- Job: carries two bronze bushes in which a 50 mm rod slides, as the suspension of a machine leg.
- Datum: the top face of a round steel cup, into whose 12 mm floor the tube is welded. The floor lies directly below the datum.
- Bushes: 58.1 mm outside for a press fit, 40 mm long, with a 66 mm flange, 9 mm thick, outside each end.
- Room: a spring of 84 mm inside diameter below the floor, an 82 mm square tube above it. The lower flange may reach 135 mm below the datum, the upper one 200 mm above.
- Load: 3.0 kN forward on the rod, 550 mm below the datum, together with 1.1 kN m that tips the rod sideways.
- Grease arrives through the cup's floor, 6 mm below the datum, and must reach both bushes.
- 12 a year.

The side load hangs far below the bushes, so their spacing matters most. A 300 mm tube, from 125 mm below the datum to 175 mm above, uses nearly all the height allowed and puts the bush centres 260 mm apart. The lower bush then carries 3.0 × 705 / 260 = 8.1 kN forward and 1.1 / 0.26 = 4.2 kN sideways. Together that is 9.2 kN, under 5 MPa on its bore.

I turn it from drawn S355 tube, 66 mm outside, to match the bush flanges. Each end is bored to 58 mm for 42 mm, slightly deeper than the bush, which leaves a 4 mm wall.

Between the seats the bore is 57 mm. Round the 50 mm rod this leaves a 3.5 mm space that leads grease to both bushes from one 4 mm hole. That hole, 119 mm from the lower end, is drilled through the cup after welding, so the two ways line up. The seats are masked when the leg is painted.

CAD program (build123d, mm):

```python
"""Guide tube, upright, with its lower end at z = 0; the cup's top face, the datum, lies at z = 125."""

import math
from build123d import *

CUP_H = 55
UPPER_CUP_Z, UPPER_FLOOR = 790, 12
GREASE_D = 4
GREASE_Z = UPPER_CUP_Z + CUP_H - UPPER_FLOOR / 2
GUIDE_D, GUIDE_BORE, GUIDE_Z, GUIDE_LENGTH = 66, 57, 720, 300
BUSH_D = 58
BUSH_L = 40


def chamfered(section):
    """Corners (diameter, z) of a turned section; a third number breaks that corner at 45 degrees."""
    out = []
    for before, (d, z, *edge), after in zip(section[-1:] + section[:-1], section, section[1:] + section[:1]):
        if not edge:
            out.append((d, z))
            continue
        for other in (before, after):
            step = edge[0] / math.hypot((other[0] - d) / 2, other[1] - z)
            out.append((d + (other[0] - d) * step, z + (other[1] - z) * step))
    return out


def half_section(section):
    """The sketch that a turned piece is revolved from."""
    with BuildSketch(Plane.XZ) as sketch:
        with BuildLine():
            Polyline([(d / 2, z) for d, z in chamfered(section)], close=True)
        make_face()
    return sketch.sketch


def from_behind(z):
    """The plane on the axis at height z that faces +y."""
    return Plane((0, 0, z), z_dir=(0, 1, 0))


GUIDE_TUBE = [(BUSH_D, 0, 1), (GUIDE_D, 0, 0.5), (GUIDE_D, GUIDE_LENGTH, 0.5), (BUSH_D, GUIDE_LENGTH, 1), (BUSH_D, GUIDE_LENGTH - BUSH_L - 2),
              (GUIDE_BORE, GUIDE_LENGTH - BUSH_L - 2), (GUIDE_BORE, BUSH_L + 2), (BUSH_D, BUSH_L + 2)]

with BuildPart() as tube:
    revolve(half_section(GUIDE_TUBE), Axis.Z)
    with BuildSketch(from_behind(GREASE_Z - GUIDE_Z)):
        Circle(GREASE_D / 2)
    extrude(amount=GUIDE_D, mode=Mode.SUBTRACT)

result = tube.part
```
